Design the driven pulley of the toothed belt that tilts a robot's hand. It sits on the end of a 15 mm shaft with a 5 × 5 × 14 key, and runs with an HTD 8M belt, 20 mm wide, from an equal pulley of 22 teeth at 250.5 mm. That pulley has a flange on its inner side only. Counted inward from the shaft's end, the belt runs between 3 and 23 mm, and another pulley's face lies at 27 mm; outward, a cover begins at 2 mm. The belt goes on together with this pulley. Peak torque is 18 N m in both directions, at up to 3,000 rpm, with 330 N in each belt span. The space is dry and closed. Yearly need: 400.

Torque on the small key decides the material. At 18 N m the key pushes with 18/0.0075 = 2,400 N on a flat of 9 × 2 mm, about 133 MPa, reversing with every move. Aluminium would soon wear loose, so I use C45.

The space is 29 mm long, so there is no hub. The toothed rim carries the bore through its full length, 24 mm in all, and leaves 3 mm to the next pulley and 2 mm to the cover.

One flange, 2 mm thick and 7 mm larger than the teeth, stands on the outer side. The other pulley's flange guards the inner side, so the belt can't leave either way, and this pulley can be slid on from outside with its belt.

An M4 set screw holds it along the shaft. It lies opposite the keyway, at the bottom of a tooth groove, where the belt passes over it. The blank is turned, the 22 grooves are milled right through and the keyway is broached. Only then does the flange go on, as a separate steel ring. Solid with the teeth, it would stand 6.8 mm above the groove bottoms: a form cutter couldn't run out, and an end mill would leave a round where the belt's edge may run. The ring is pressed (H7/r6) and staked on a 46 mm seat at the outer end, which lies 1 mm below the groove bottoms and so clear of the cutter. The program draws the finished pulley, with its ring in place, as one solid.

The part in build123d (millimetres):

```python
"""A5 input pulley. Its axis is z, which points inward: the shaft's end lies at z = -3, and the belt runs from z = 0 to 20."""

import math
from collections import namedtuple
from build123d import *

LEAD = 0.8
EDGE = 0.5
PITCH = {3: 0.5, 4: 0.7, 5: 0.8, 6: 1, 8: 1.25, 10: 1.5, 12: 1.75, 16: 2, 20: 2.5, 24: 3}
A6_ROD = 15
BELT_PITCH = 8
BELT_LINE = 0.686
Groove = namedtuple("Groove", "deep root flank tip")
GROOVES = {22: Groove(3.3, 2.68, 11.3, 0.87), 32: Groove(3.6, 2.63, 7, 1.02)}  # ISO 13050 H8M, by number of teeth
WRIST_TEETH = 22
WRIST_BELT = 20
Key = namedtuple("Key", "wide high sunk long")
KEY = Key(6, 4, 2.5, 14)
SMALL_KEY = Key(5, 5, 3, 14)
CUT = Mode.SUBTRACT
CENTRE = [(0, 0)]
WAYS = {"+X": (1, 0, 0), "-X": (-1, 0, 0), "+Y": (0, 1, 0), "-Y": (0, -1, 0), "+Z": (0, 0, 1), "-Z": (0, 0, -1)}


def side(way, x=0, y=0, z=0):
    """The plane through a point that looks that way. Its first axis is x, or y if it looks along x."""
    return Plane((x, y, z), x_dir=(0, 1, 0) if "X" in way else (1, 0, 0), z_dir=WAYS[way])


def radial(angle, radius, z):
    """The plane that touches an upright cylinder; its second axis points up."""
    return Plane((*polar(radius, angle), z), x_dir=(*polar(1, angle + 90), 0), z_dir=(*polar(1, angle), 0))


def polar(radius, angle, about=(0, 0)):
    return (about[0] + radius * math.cos(math.radians(angle)), about[1] + radius * math.sin(math.radians(angle)))


def oblong(u0, u1, v0, v1, radius=0):
    return [(u0, v0, radius), (u1, v0, radius), (u1, v1, radius), (u0, v1, radius)]


def centred(wide, high, radius=0):
    return oblong(-wide / 2, wide / 2, -high / 2, high / 2, radius)


def outline(corners):
    """A sketch through corners (u, v) or (u, v, fillet radius)."""
    if sum(a[0] * b[1] - b[0] * a[1] for a, b in zip(corners, [*corners[1:], corners[0]])) < 0:
        corners = corners[::-1]
    points, turns = [Vector(c[0], c[1]) for c in corners], []
    for k, corner in enumerate(corners):
        here = points[k]
        if len(corner) < 3 or not corner[2]:
            turns.append([here])
            continue
        back, on = (points[k - 1] - here).normalized(), (points[(k + 1) % len(points)] - here).normalized()
        half = math.acos(back.dot(on)) / 2
        reach = corner[2] / math.tan(half)
        turns.append([here + back * reach, here + (back + on).normalized() * (corner[2] / math.sin(half) - corner[2]), here + on * reach])
    edges = []
    for turn, following in zip(turns, [*turns[1:], turns[0]]):
        if len(turn) > 1:
            edges.append(Edge.make_three_point_arc(*turn))
        if (turn[-1] - following[0]).length > 1e-6:
            edges.append(Edge.make_line(turn[-1], following[0]))
    return Face(Wire(edges))


def pad(plane, corners, high, draft=0, mode=Mode.ADD):
    """Extrudes a sketch from a plane; draft narrows it as it rises."""
    sketch = outline(corners)
    add(plane * (Solid.extrude_taper(sketch, (0, 0, high), draft) if draft else Solid.extrude(sketch, (0, 0, high))), mode=mode)


def spin(plane, corners, mode=Mode.ADD):
    """Revolves a sketch of (radius, height) about the plane's normal."""
    revolve(plane * (Plane.XZ * outline(corners)), Axis(plane.origin, plane.z_dir), mode=mode)


Cut = namedtuple("Cut", "kind name face at d depth over inner point", defaults=[140])


def tapped(name, face, at, m, depth, pitch=None, over=1):
    return Cut("tapped", name, face, at, m, depth, over, pitch or PITCH[m])


def key_for(d):
    return KEY if d > A6_ROD else SMALL_KEY


def keyway(d):
    """Width of the keyway in a hub with that bore, and its reach from the axis."""
    key = key_for(d)
    return key.wide, d / 2 + key.high - key.sunk + 0.15


def broach(wide, reach, z0, z1):
    pad(side("+Z", z=z0), oblong(0, reach, -wide / 2, wide / 2), z1 - z0, mode=CUT)


def pilot_drill(cut):
    """Diameter, full depth and length of the point of the drill that makes or starts a hole."""
    d, depth = {"tapped": (cut.d - cut.inner, cut.depth + 2.5 * cut.inner), "reamed": (cut.d - 0.3, cut.depth + 1.5)}.get(cut.kind, (cut.d, cut.depth))
    return d, depth, d / 2 * math.tan(math.radians(90 - cut.point / 2))


def removed(cut):
    r, top, low = cut.d / 2, cut.over, -cut.depth
    if cut.kind == "flat":
        return Solid.extrude(outline(centred(cut.d, cut.inner, 10)), (0, 0, top))
    if cut.kind == "keyseat":
        return Pos(0, 0, low) * Solid.extrude(outline(centred(cut.inner, cut.d, r)), (0, 0, top - low))
    if cut.kind == "lands":
        return Compound([Rot(0, 0, angle - 4) * Solid.revolve(Plane.XZ * outline(oblong(r, r + 20, 0, top)), 8, Axis.Z) for angle in cut.inner])
    d, depth, point = pilot_drill(cut)
    if cut.kind == "facing":
        section = oblong(cut.inner / 2, r, 0, top)
    elif cut.kind in ("back_facing", "inner_facing"):
        section = oblong(cut.inner / 2, r, low - top, low)
    elif cut.kind == "bore":
        section = [(0, low), (r, low), (r, -LEAD), (r + LEAD, 0), (0, 0)]
    elif cut.kind == "mouth":
        section = [(0, 2 * low), (r + low, 2 * low), (r - low, 0), (0, 0)]
    elif cut.kind in ("opening", "spot", "deep_bore"):
        section = oblong(0, r, low, top)
    else:
        section = [(0, -depth - point), (d / 2, -depth), *([(d / 2, low), (r, low)] if d < cut.d else []), (r, top), (0, top)]
    return Solid.revolve(Plane.XZ * outline(section), 360, Axis.Z)


def machine(cuts):
    add([cut.face.location * Pos(*at) * removed(cut) for cut in cuts for at in cut.at], mode=CUT, clean=False)


Turned = namedtuple("Turned", "start outside inside grooves recesses leads", defaults=((), (), (), {}))


def turned_section(shape):
    """Half the section, up the outside and down the inside, with every outer corner chamfered."""
    def run(steps):
        ends = [shape.start, *(z for _, z in steps)]
        return [(d / 2, z) for k, (d, _) in enumerate(steps) for z in ends[k:k + 2]]
    points = run(shape.outside) + run(shape.inside or [(0, shape.outside[-1][1])])[::-1]
    section = []
    for k, point in enumerate(points):
        here = Vector(point)
        back, on = Vector(points[k - 1]) - here, Vector(points[(k + 1) % len(points)]) - here
        room = min(back.length, on.length)
        if lead := shape.leads.get((2 * point[0], point[1])):
            section += [tuple(here + way.normalized() * lead[way.X == 0])[:2] for way in (back, on)]
        elif point[0] and on.cross(back).Z > 0 and room > 1.5 * EDGE:
            section += [tuple(here + way.normalized() * (EDGE if room > 2.5 * EDGE else EDGE / 2))[:2] for way in (back, on)]
        else:
            section.append(point)
    return section


def turn(shape):
    spin(Plane.XY, turned_section(shape))
    for d, z0, z1 in shape.grooves:
        spin(Plane.XY, oblong(d / 2, d, z0, z1), CUT)
    for d, z0, z1 in shape.recesses:
        spin(Plane.XY, oblong(0, d / 2, z0, z1), CUT)


def tip_circle(teeth):
    return round(teeth * BELT_PITCH / math.pi - 2 * BELT_LINE, 2)


def groove_flank(teeth):
    """Half of the belt groove on +x: its root, both ends of the straight flank, and the end of the tip radius."""
    groove, r = GROOVES[teeth], tip_circle(teeth) / 2
    along, across = Vector(polar(1, groove.flank)), Vector(polar(1, groove.flank + 90))
    foot = Vector(r - groove.deep + groove.root, 0) + across * groove.root
    beside = foot + across * groove.tip
    rise = along * (math.sqrt((r - groove.tip) ** 2 - beside.dot(across) ** 2) - beside.dot(along))
    return [(r - groove.deep, 0), *[tuple(p)[:2] for p in (foot, foot + rise, (beside + rise).normalized() * r)]]


Pulley = namedtuple("Pulley", "shape teeth rim keyway grub", defaults=(None, None))
Grub = namedtuple("Grub", "m angle z inner outer")
WRIST_TIP = tip_circle(WRIST_TEETH)
WRIST_RIM = WRIST_BELT + 1
# The flange is a steel ring, pressed (H7/r6) and staked on a seat below the groove bottoms once the grooves are cut right through
FLANGE_SEAT = 46
FLANGE_SHAPE = Turned(-3, [(WRIST_TIP + 7, -1)], [(FLANGE_SEAT, -1)])


def wrist_pulley(hole):
    # The seat's edge is hardly broken, so that it can be staked into the chamfer of the ring
    return Pulley(Turned(-3, [(FLANGE_SEAT, -1), (WRIST_TIP, WRIST_RIM)], [(hole, WRIST_RIM)], leads={(FLANGE_SEAT, -3): (0.2, 0.2)}), WRIST_TEETH, (-1, WRIST_RIM),
                  (*keyway(hole), -3, WRIST_RIM), Grub(4, 180, WRIST_BELT / 2, hole / 2, WRIST_TIP / 2 - GROOVES[WRIST_TEETH].deep))


def grub_hole(grub):
    return [tapped("set screw", radial(grub.angle, grub.outer, grub.z), CENTRE, grub.m, grub.outer - grub.inner + 2.5, over=2)]


def belt_groove(teeth):
    groove, (root, foot, shoulder, tip) = GROOVES[teeth], groove_flank(teeth)
    below = lambda p: (p[0], -p[1])
    with BuildSketch(mode=Mode.PRIVATE) as sketch:
        with BuildLine():
            Line(foot, shoulder)
            RadiusArc(shoulder, tip, -groove.tip)
            Polyline(tip, (tip[0] + 1, tip[1]), (tip[0] + 1, 0))
            mirror(about=Plane.XZ)
            ThreePointArc(foot, root, below(foot))
        make_face()
    return sketch.sketch


wheel = wrist_pulley(A6_ROD)

groove = belt_groove(wheel.teeth)
with BuildPart() as piece:
    turn(wheel.shape)
    with BuildSketch(Plane.XY.offset(wheel.rim[0])):
        with PolarLocations(0, wheel.teeth):
            add(groove)
    extrude(amount=wheel.rim[1] - wheel.rim[0], mode=CUT)
    if wheel.keyway:
        broach(*wheel.keyway)
    turn(FLANGE_SHAPE)  # the ring goes on, and is drawn as one with the pulley
    if wheel.grub:
        machine(grub_hole(wheel.grub))

result = piece.part
```
